Four spacers hold a reception robot's chest panel off a flat carrier plate, and no fixing may show in front. Each stands 60 mm to one side of the panel's upright middle line. There the back of the 3 mm ABS panel is 23 mm from the carrier, and slopes 2 degrees to it because the panel is crowned to a radius of 1,800 mm. The carrier is 2 mm thick, has a 4.2 mm hole on each spacer's axis and is reached only from behind. A foam seal round the screen pushes the panel away with up to 125 N at each spacer. At 600 robots a year that makes 2,400.

The joint to the panel must be invisible, so the spacer is bonded there and screwed from the carrier's side. ABS rod, the panel's own material, takes the same adhesive well.

A 12 mm rod gives about 107 mm² of bond round its hole. The seal's 125 N loads it with 1.2 MPa, which a structural adhesive holds easily. The length is 22.85 mm on the axis and leaves 0.15 mm for the adhesive.

One end is sawn at 2 degrees to follow the crown. Cut square, it would touch on one edge and leave a wedge of glue 0.4 mm thick at the other. Turned half round, the same piece fits both sides of the panel, so one drawing covers all four.

A 2.7 mm hole, drilled right through in a jig, is the pilot for a 3.5 mm tapping screw, with 4 mm of wall round its thread.

CAD program (build123d, mm):

```python
"""Panel boss."""

from build123d import *

PANEL_BOSS = (12, 22.85, 2)
PILOT = 2.7
BOTTOM, TOP = (Align.CENTER, Align.CENTER, Align.MIN), (Align.CENTER, Align.CENTER, Align.MAX)


def holes(places, diameter, depth):
    """Holes in the open part, down from each place."""
    with Locations(*places):
        Cylinder(diameter / 2, depth, align=TOP, mode=Mode.SUBTRACT)


diameter, length, mitre = PANEL_BOSS
with BuildPart() as boss:
    Cylinder(diameter / 2, length + 1, align=BOTTOM)
    split(bisect_by=Plane.XY.offset(length).rotated((0, mitre, 0)), keep=Keep.BOTTOM)  # follows the panel's crown
    holes([Pos(0, 0, length + 1)], PILOT, length + 1)

result = boss.part
```
